- Job: covers the front half of the turning joint of a palletizing robot, between its fixed base and the column that turns above. A second cover closes the rear half.
- Heights are above the floor, radii from the vertical turning axis, angles from straight ahead.
- Base: a round spigot of radius 426.96 mm, from 120 to 148 high, with M6 threads in its side at height 133, at 0° and ±75°.
- Column: its turning underside is at 545, with a rim of radius 440 that the cover shouldn't stand out from.
- Inside: fixed posts reach out to radius 411.
- It must come off while the robot stands complete.
- Knocks from boots and pallets, washing, 0 to 55 °C.
- 400 a year.

The cover has to come off under a standing robot, so it can't be a closed ring. It is a half shell that pulls straight forward.

I cut it flat by laser from 3.04 mm mild steel, brush the edges and roll it. At 400 a year a deep-drawing tool wouldn't pay. Rolled to an outside radius of 430 mm, it lies on the spigot, which gives it its shape. Only the lower edge is held, so the sheet must keep its curve by itself over the height above, and thin sheet would dent and rattle.

It runs from 121 to 540 mm: 1 mm clear of the base's deck and 5 mm below the turning column. Each end stops 0.1° short of the half circle, so two such halves leave a seam of 1.5 mm and never jam.

Three 6.6 mm holes sit 12 mm above the lower edge, enough for an 18 mm washer. Edges are broken by 0.3 mm for hands and for the powder coat.

The model, in build123d:

```python
"""Front drum."""

import math
from collections import namedtuple
from build123d import *

NOTCH_ANGLE, NOTCH_DEEP, NOTCH_LONG = 120, 1.5, 16  # angle, depth and length of a milled V, which this part doesn't have
STOCK = 3  # machining stock on castings
LEAD_IN = 1  # chamfer at pilots
MILL_D = 19.05  # the end mill that cuts the castings
CLEARANCE = {3: 3.4, 4: 4.5, 5: 5.5, 6: 6.6, 8: 9, 10: 11, 12: 13.5, 16: 17.5, 20: 22, 24: 25}
DRUM_R, DRUM_SHEET, DRUM_Z, DRUM_SEAM = 430, 3.04, (121, 540), 0.1
DRUM_BREAK = 0.3  # what the deburring brushes take off its edges while it is flat
DRUM_SCREW_Z = 133
DRUM_SCREW_ANGLES = (0, 75, 105, 150, -75, -105, -150)
HERE = Location()
SIDE = Plane.XZ.location


def corners(points):
    """For each corner (x, y, radius): where its rounding starts, its middle and its end; a sharp corner is one point."""
    out = []
    for before, here, after in zip([points[-1], *points], points, [*points[1:], points[0]]):
        p = Vector(*here[:2])
        if len(here) == 2:
            out.append([p])
            continue
        a, b = (Vector(*before[:2]) - p).normalized(), (Vector(*after[:2]) - p).normalized()
        half = math.acos(a.dot(b)) / 2
        leg = here[2] / math.tan(half)
        out.append([p + a * leg, p + (a + b).normalized() * (here[2] / math.sin(half) - here[2]), p + b * leg])
    return out


def profile(points):
    """A face inside the corners (x, y) or (x, y, radius)."""
    spots = corners(points)
    arcs = [Edge.make_three_point_arc(*s) for s in spots if len(s) == 3]
    lines = [Edge.make_line(a[-1], b[0]) for a, b in zip(spots, [*spots[1:], spots[0]]) if (a[-1] - b[0]).length > 1e-6]
    return Face(Wire(arcs + lines))


def oblong(w, h, r=0, centre=(0, 0)):
    return [(centre[0] + i * w / 2, centre[1] + j * h / 2, r)[:3 if r else 2] for i, j in ((1, -1), (1, 1), (-1, 1), (-1, -1))]


def turned(points, at=HERE):
    """A revolve of the corners (r, z) about Z."""
    return Solid.revolve(profile(points).moved(SIDE), 360, Axis.Z).moved(at)


def slab(points, z0, z1, at=HERE):
    """An extrusion of the corners (x, y) from z0 to z1."""
    return Solid.extrude(profile(points).moved(Pos(0, 0, z0)), (0, 0, z1 - z0)).moved(at)


Drilling = namedtuple("Drilling", "at d depth tap tap_depth pitch flat chamfer", defaults=(0, 0, 0, False, 0))
Seat = namedtuple("Seat", "at d inner high pilot", defaults=(0, STOCK + 1, False))
Land = namedtuple("Land", "at w h high", defaults=(STOCK + 1,))  # an oblong seat
Notch = namedtuple("Notch", "at long", defaults=(NOTCH_LONG,))  # a V along X


def through(at, size, deep):
    return Drilling(at, CLEARANCE[size], deep)


def cutter(feature):
    """What a drilling, a seat, a land or a notch takes away."""
    if isinstance(feature, Notch):
        r, half = (NOTCH_DEEP + 1) * math.tan(math.radians(NOTCH_ANGLE / 2)), feature.long / 2
        ends = [turned([(0, -NOTCH_DEEP), (r, 1), (0, 1)], feature.at * Pos(x, 0) * Rot(0, 0, 90)) for x in (-half, half)]
        return slab([(0, -NOTCH_DEEP), (r, 1), (-r, 1)], -half, half, feature.at * ALONG_X) + ends
    if isinstance(feature, Land):
        return slab(oblong(feature.w, feature.h, MILL_D / 2), 0, feature.high, feature.at)
    r = feature.d / 2
    if isinstance(feature, Seat):
        top = [(r, feature.high - LEAD_IN), (r + LEAD_IN + 0.5, feature.high + 0.5)] if feature.pilot else [(r, feature.high)]
        return turned([(feature.inner / 2, 0), (r, 0), *top, (feature.inner / 2, top[-1][1])], feature.at)
    wide, c = feature.tap / 2 or r, feature.chamfer
    mouth = [(wide + c + 1, 1), (wide, -c)] if c else [(wide, 1)]
    mouth += [(wide, -feature.tap_depth), (r, -feature.tap_depth)] * bool(feature.tap)
    return turned([(0, 1), *mouth, (r, -feature.depth), (0, -feature.depth - (0 if feature.flat else 0.6 * r))], feature.at)


def machine(*groups):
    """Cuts lists of seats and drillings from the part that is being built."""
    for group in groups:
        add([cutter(feature) for feature in group], mode=Mode.SUBTRACT, clean=False)


ALONG_X = Plane.YZ.location
DRUM_SCREWS = [Rot(0, 0, a) * Pos(DRUM_R, 0, DRUM_SCREW_Z) * ALONG_X for a in DRUM_SCREW_ANGLES]


def drum_half(start):
    wall = profile([(DRUM_R - DRUM_SHEET, DRUM_Z[0]), (DRUM_R, DRUM_Z[0]), (DRUM_R, DRUM_Z[1]), (DRUM_R - DRUM_SHEET, DRUM_Z[1])])
    return Solid.revolve(wall.moved(Rot(0, 0, start + DRUM_SEAM) * SIDE), 180 - 2 * DRUM_SEAM, Axis.Z)


with BuildPart() as drum:
    add(drum_half(-90))
    chamfer(drum.faces().filter_by(GeomType.CYLINDER).edges(), DRUM_BREAK)
    machine([through(p, 6, 4) for p, a in zip(DRUM_SCREWS, DRUM_SCREW_ANGLES) if abs(a) < 90])

result = drum.part
```
